A strip of light wraps the rear left corner of our transport robot and shows people which way it will turn. You are designing the cover over its LEDs; one per robot, 800 a year.

Work from the centre between the drive wheels, rear toward −y, so this corner is at −x. The body is 600 × 909 with ends of R1000 and corners of R148.
- Recess in the body: its floor lies 6 inside the outline at the body's foot, z 136 to 156; the wall round it leans in by 1.6 at the recess's bottom and 2.4 at its top, where it rounds over
- Inner end: the battery door's opening, a slanted edge at x −104 at z 67 and −130 at z 156; the door's face lies 2.9 inside the same outline
- Outer end: 44 degrees round the corner at the foot, 50 at the top, counted from straight back (−y)
- LED strip: on the recess's floor, 10 high and 1.6 thick with its adhesive, centred on z 146, from 12 to 41 degrees

The light should look even, and carts will brush past it.

Carts brush past, so I choose polycarbonate, which is tough and passes light, and keep the outer face 1 mm inside the body's outline at its foot. The wall leans in further than that here, so the lens stands 0.6 to 1.4 mm proud of it and 1.9 mm proud of the battery door, and a cart would catch a sharp edge. So the edges of its face are rounded by 1.5 mm, which takes in the whole step to the wall and all but some 0.2 mm of the step to the door. There it leaves 0.3 mm of the 2 mm wall's end flat, so a larger rounding wouldn't fit. The double curve along bow and corner makes it a moulding.

In section it is a channel with 2 mm walls. Its two legs stand on the recess's floor, with 0.1 mm left for a bond line, so there are no screws to cast shadows. The even wall moulds well, but in clear plastic it wouldn't blend the LEDs.

Between the legs there are about 15 mm for the 10 mm strip. The hollow is 2.9 mm deep, which leaves over 1 mm between the LEDs and the plastic. That is too close for an even light: through clear plastic each LED shows as a dot. So I choose a milky, diffusing grade of polycarbonate, and ask the strip's designer for LEDs no more than about 3 mm apart. A lit sample has yet to show that this is enough.

The lens is about 141 mm long and the strip 72 mm, so some 55 mm beside the door and 14 mm at the outer end have no LEDs behind them and stay dark. I ask the strip's designer to lengthen it to about 130 mm, from x −131 to 44 degrees. Its lead must leave from its back at 14 degrees, where the body has the hole for it. The lens's hollow is open from end to end, so it takes the longer strip. Some 4 mm beside the door and 7 mm at the slanted outer end still lie past the LEDs, and the lit sample must show how far they dim.

Gaps of 0.5 mm at top, bottom and outer end let it drop into the recess without forcing. The inner end follows the door's slanted edge, and the outer end slants with the recess.

The part in CadQuery (millimetres):

```python
"""Rear left lens, in the brief's frame: rear toward -y, z up. It is drawn at +x and mirrored to -x at the end. The panel is the battery door."""

import math
import cadquery as cq

SIDES = (1, -1)  # the outline's two ends, +y and -y
GLUE = 0.1  # bond line
sin, cos = (lambda a, f=f: f(math.radians(a)) for f in (math.sin, math.cos))
BODY_W, BODY_L, BODY_BOW, BODY_CORNER = 600, 909, 1000, 148
BAND_IN = 6
BAND_TOP = 156
PANEL_Z = 67
PANEL_GAP = 0.5
PANEL_X = (104, 130)  # half width at the foot and at the top
LENS_Z, LENS_IN, LENS_T = 136, 1, 2
LENS_END = (44, 50)  # degrees round the corner, at the foot and at the top
LENS_EDGE = 1.5  # rounding of the edges of its face, which carts brush


def corner_of(width, length, bow, corner):
    """Centre of the corner arc of a bowed outline, and the angle at which it meets the bow."""
    x = width / 2 - corner
    angle = math.degrees(math.asin(x / (bow - corner)))
    return x, length / 2 - bow + (bow - corner) * cos(angle), angle


CORNER_X, CORNER_Y, CORNER_ANGLE = corner_of(BODY_W, BODY_L, BODY_BOW, BODY_CORNER)


def outline(inset, z):
    """Straight sides, bowed ends and round corners, set in by inset."""
    r = BODY_CORNER - inset
    side, mid, knee = (
        (CORNER_X + r * sin(a), CORNER_Y + r * cos(a)) for a in (90, 45 + CORNER_ANGLE / 2, CORNER_ANGLE)
    )
    wire = cq.Workplane("XY", origin=(0, 0, z)).moveTo(side[0], -side[1])
    for s in SIDES:
        a, b, c, d, e, f = [
            (s * k * p[0], s * p[1])
            for k, p in ((1, side), (1, mid), (1, knee), (-1, knee), (-1, mid), (-1, side))
        ]
        wire = (
            wire.lineTo(*a)
            .threePointArc(b, c)
            .threePointArc((0, s * (BODY_L / 2 - inset)), d)
            .threePointArc(e, f)
        )
    return wire.close().val()


def hull(*rows):
    """The body's outline, lofted through rows of (inset, z)."""
    return cq.Workplane(obj=cq.Solid.makeLoft([outline(inset, z) for inset, z in rows], True))


def corner_point(angle, z, inset=0.0):
    """On the body's corner at +x and -y, angle degrees round from -y."""
    r = BODY_CORNER - inset
    return cq.Vector(CORNER_X + r * sin(angle), -CORNER_Y - r * cos(angle), z)


def lens_stretch():
    """The stretch of the corner at +x that a lens takes, from the panel's edge up to its slanted outer end."""
    foot, head = PANEL_X
    slope = (head - foot) / (BAND_TOP - PANEL_Z)
    x0, x1 = (foot + slope * (z - PANEL_Z) for z in (110, 175))
    stretch = (
        cq.Workplane("XZ", origin=(0, -270, 0))
        .polyline([(x0, 110), (320, 110), (320, 175), (x1, 175)])
        .close()
        .extrude(210)
    )

    low, high = (corner_point(a, z, BAND_IN) for a, z in zip(LENS_END, (LENS_Z, BAND_TOP)))
    rise = high - low
    outward = cq.Vector(sum(sin(a) for a in LENS_END), -sum(cos(a) for a in LENS_END), 0)
    along = rise.cross(outward).normalized()
    beyond = cq.Workplane(cq.Plane(low - along * PANEL_GAP, rise, along)).rect(800, 800).extrude(400)
    return stretch.cut(beyond)


def lens_block():
    """The body between the lens's two ends, with their outer edges rounded. It reaches 0.02 past the lens's face, so that the two solids cross cleanly."""
    block = hull((LENS_IN - 0.02, 100), (LENS_IN - 0.02, 190)).intersect(lens_stretch())
    # a point by each end's edge
    near_panel = cq.selectors.NearestToPointSelector((PANEL_X[1], -BODY_L / 2, BAND_TOP))
    near_end = cq.selectors.NearestToPointSelector(corner_point(LENS_END[1], BAND_TOP).toTuple())
    return block.edges(near_panel + near_end).fillet(LENS_EDGE)


def lens_room():
    """Behind the lens, and between the two legs that it stands on."""
    return hull(
        (BAND_IN - GLUE, 110),
        (BAND_IN - GLUE, LENS_Z + PANEL_GAP + LENS_T),
        (LENS_IN + LENS_T, LENS_Z + PANEL_GAP + LENS_T + 0.3),
        (LENS_IN + LENS_T, BAND_TOP - PANEL_GAP - LENS_T - 0.3),
        (BAND_IN - GLUE, BAND_TOP - PANEL_GAP - LENS_T),
        (BAND_IN - GLUE, 180),
    )


part = hull(
    (BAND_IN + 1, LENS_Z + PANEL_GAP),
    (LENS_IN, LENS_Z + PANEL_GAP + 0.4),
    (LENS_IN, BAND_TOP - PANEL_GAP - 0.4),
    (BAND_IN + 1, BAND_TOP - PANEL_GAP),
)
for z in (LENS_Z + PANEL_GAP + 0.4, BAND_TOP - PANEL_GAP - 0.4):  # the long edges of its face
    ring = cq.selectors.BoxSelector((-BODY_W, -BODY_L, z - 0.1), (BODY_W, BODY_L, z + 0.1))
    part = part.edges(ring).fillet(LENS_EDGE)

result = part.intersect(lens_block()).cut(lens_room()).mirror("YZ")
```
